The rear eye of a robot's counterbalance cylinder swings on a fixed pin. Two of these rings, one on each side, hold the bearing in the middle of the eye.

- Pin: 49.99 mm.
- Bearing: inner ring 40 mm wide, with a 62 mm shoulder; only this ring may be touched.
- The eye is 80 mm wide and must run free between the column's face and an end cap, which stand 81 mm apart.
- A circlip beside the bearing leaves 66.5 mm open.
- The cap's two M8 screws clamp cap, rings and bearing together with up to 50 kN.
- The joint is greased, and exposed to dust.

Needed: 600 a year.

The length follows from the gap: (81 − 40) / 2 = 20.5 mm each. The eye then has half a millimetre free on either side, and the clamping force goes through the inner ring only.

The outside is 60. That stays within the bearing's 62 mm shoulder, so the ring can't rub on the outer race, and it clears the circlip's lugs by 3 mm. The bore is 50.2, to slide on by hand.

The wall of 4.9 gives 848 mm², and 50 kN press it with 59 MPa. S355 has ample strength for that without heat treatment.

Turning is the natural process for a plain ring. Small chamfers keep burrs off the bearing's face.

CAD program (CadQuery, mm):

```python
"""Rear spacer."""

import cadquery as cq

PIVOT_PIN_D = 50
spacer = 20.5
outside = PIVOT_PIN_D + 10
inside = PIVOT_PIN_D + 0.2
lead = 0.3

result = (
    cq.Workplane("XY")
    .circle(outside / 2)
    .circle(inside / 2)
    .extrude(spacer)
    .edges("%CIRCLE")
    .chamfer(lead)
)
```
